This is the right-hand end panel of a painted bathroom vanity. Its outer face is in full view.

- Datum: lower front corner of the inner face; y back, z up.
- Floor panel: 18 mm thick, from z = 0 to 18, 515 mm deep.
- A frame post 45 mm deep covers the front edge. It is flush with the outer face and runs from z = 0 to 718.
- The stone counter rests on the top at z = 718.
- Two 18 mm back rails butt against the inner face, their rear faces at y = 515: one from z = 18 to 134, one from z = 518 to 718.
- Load: 900 N on the counter's end and half of a 35 kg stone, plus sideways pushes that try to rack the cabinet.
- Steam and splashes.
- 2,000 a year.

Strength in compression is no issue: 900 N and 172 N of stone on an 18 x 515 mm edge give 0.12 MPa. The panel's real work is to hold the joints square and look plain outside.

It is 18 mm plywood, 515 x 718 mm. All face holes are blind, 13 mm deep for 8 mm dowels, which leaves 5 mm of unbroken board under the paint. Three dowels take the floor, two the lower back rail and three the taller upper one. Joints both low and high at the rear resist racking without a full back.

Three more dowels enter the front edge, 19 mm deep, to locate the frame post. The router drills and cuts the panel with its inner face up; only the front edge then needs separate boring.

The model, in CadQuery:

```python
"""Right side."""

import cadquery as cq

D = 560
T = 18
DRAWERS = 4
OPENING = 157
FRAME_D = 45
BACK_H = 116
UPPER_H = 200
PITCH = OPENING + T
INSIDE_H = DRAWERS * PITCH
PANEL_D = D - FRAME_D
DOWEL, IN_FACE, IN_END = 8, 12, 18
PANEL_DOWELS = (40, 255, 440)  # from a panel's front edge
BACK_DOWELS, UPPER_DOWELS = (26, BACK_H - 26), (30, UPPER_H / 2, UPPER_H - 30)
STILE_DOWELS = (140, 290, 610)  # above the deck


def make_right_side():
    face_points = [(y, T / 2) for y in PANEL_DOWELS]
    face_points += [(PANEL_D - T / 2, T + z) for z in BACK_DOWELS]
    face_points += [(PANEL_D - T / 2, T + INSIDE_H - z) for z in UPPER_DOWELS]
    end_points = [(T / 2, T + z) for z in STILE_DOWELS]

    return (
        cq.Workplane("XY")
        .box(T, PANEL_D, T + INSIDE_H, centered=False)
        .copyWorkplane(cq.Workplane("YZ"))
        .pushPoints(face_points)
        .circle(DOWEL / 2)
        .cutBlind(IN_FACE + 1)
        .copyWorkplane(cq.Workplane("XZ"))
        .pushPoints(end_points)
        .circle(DOWEL / 2)
        .cutBlind(-(IN_END + 1))
    )


result = make_right_side()
```
